- The single bolt that holds a drilling head on its carriage, and pulls it against the carriage's face. Users undo it daily with a spanner.
- Distances run along its axis from the middle of the joint.
- Spanner side of the carriage: plain 16 mm reamed bore, from 15 to 46 mm out.
- Opposite side: M10 thread in cast aluminium, from 15 to 50 mm.
- Between them, the head's tongue, 29.9 mm wide, with a 12 mm cross hole. On the spanner side the hole opens in a 60 degree seat, 17 mm across at the mouth. This hole lies 0.5 mm off the bolt's axis, toward the head.
- The joint tries to pull the tongue out with 4 kN, square to the bolt.
- Wet and gritty. 1,200 a year.

Tightening has to turn into a sideways pull, and the offset seat allows it: a matching 60 degree cone bears on one side only and pushes the tongue toward the carriage. The 4 kN pull pushes back along the bolt with 4 × tan 30° = 2.3 kN, little for an M10.

The cone ends in a 15.95 mm journal that fills the reamed bore right up to the tongue, so the side load passes straight into the carriage instead of bending the 10 mm shank. The thread reaches 40 mm past the middle and so engages 25 mm of aluminium, which suits daily use.

The head starts 54 mm out, 8 mm clear of the carriage, so it can't bottom before the cone seats. It is a 17 mm hexagon.

One-sided contact asks for hard steel: 42CrMo4, quenched and tempered, zinc plated. Hexagon bar gives the head without milling, and cone, journal and thread are turned in one holding to stay concentric.

The model, in OpenSCAD:

```openscad
// Plate bolt.

$fn = 96;

WINDOW_HALF = 15;
CONE = tan(30);
CONE_D = 15.95;
BOLT_AF = 17;
CONE_Z = WINDOW_HALF - 0.1;
BOLT_THREAD = [-40, -5];
BOLT_HEAD = [54, 63];

// Corners (diameter, z) up the outside
PLATE_BOLT = [
    [8, BOLT_THREAD[0]],
    [10, BOLT_THREAD[0] + 1],
    [10, CONE_Z - (CONE_D - 10) / 2 / CONE],
    [CONE_D, CONE_Z],
    [CONE_D, BOLT_HEAD[0]],
    [20, BOLT_HEAD[0]],
    [20, BOLT_HEAD[1] - 1.5],
    [17, BOLT_HEAD[1]],
];

module hexagon() {
    cylinder(d = BOLT_AF / cos(30), h = 2 * BOLT_HEAD[1], center = true, $fn = 6);
}

intersection() {
    rotate_extrude()
        polygon([
            [0, BOLT_THREAD[0]],
            for (p = PLATE_BOLT) [p[0] / 2, p[1]],
            [0, BOLT_HEAD[1]],
        ]);
    hexagon();
}
```
